A small camera carriage rolls through sewer pipes on six wheels, pushed by water jets.
- Hub: a groove 40 mm in diameter and 12 mm wide, between rims of 44 mm diameter; 18 mm wide over the rims.
- The axle stands 35 mm above a flat floor.
- The tread's middle runs 85 mm from the carriage's centre line; the frame's side is 13 mm inboard of it.
- Pipes from 250 mm bore upward, so the wall meets the wheel at anything from nearly level to about 48° of slope.
- Load: up to 45 N a wheel, square to the wall, when the 6 kg carriage stands on two in the smallest pipe.
- It must stay on the hub when dragged sideways, and be replaceable without tools.
- Sewage, oil, grit, cold water.
- 180 a year.

The slope of the wall decides the tread. A flat tread would run on its edge in small pipes. A half circle of 10 mm radius, 20 mm wide, meets a wall at any of these slopes with the same curve. Its outside diameter is 70 mm, from the axle's height.

Nitrile rubber is chosen for the oil in sewage. Inside, a rib 12 mm wide fills the hub's groove, and the flanks rest on its rims, so a sideways drag pushes rubber against a shoulder. The rib's bore is 39.6 mm, slightly under the groove, so the tyre sits tight. To go on, it stretches over the 44 mm rim by 11 %, which hands can manage.

At 180 a year a simple press mould pays. It splits round the crown, the largest diameter. The bore is narrowest in the middle and widens to both sides, so both halves pull straight off.

The part in CadQuery (millimetres):

```python
"""Tyre."""

import cadquery as cq

WHEEL_D = 70
WHEEL_W = 20
RIM_D = 40
RIM_LIP = 2

TYRE_RIB = 6


def make_tyre():
    crown, lip, half = WHEEL_D - WHEEL_W, RIM_D + 2 * RIM_LIP, WHEEL_W / 2
    bore = RIM_D - 0.4
    return (
        cq.Workplane("XZ")
        .moveTo(crown / 2, -half)
        .threePointArc((WHEEL_D / 2, 0), (crown / 2, half))
        .lineTo(lip / 2 + 1, half)
        .lineTo(lip / 2, half - 1)
        .lineTo(lip / 2, TYRE_RIB)
        .lineTo(bore / 2, TYRE_RIB)
        .lineTo(bore / 2, -TYRE_RIB)
        .lineTo(lip / 2, -TYRE_RIB)
        .lineTo(lip / 2, -half + 1)
        .lineTo(lip / 2 + 1, -half)
        .close()
        .revolve(360, (0, 0, 0), (0, 1, 0))
    )


result = make_tyre()
```
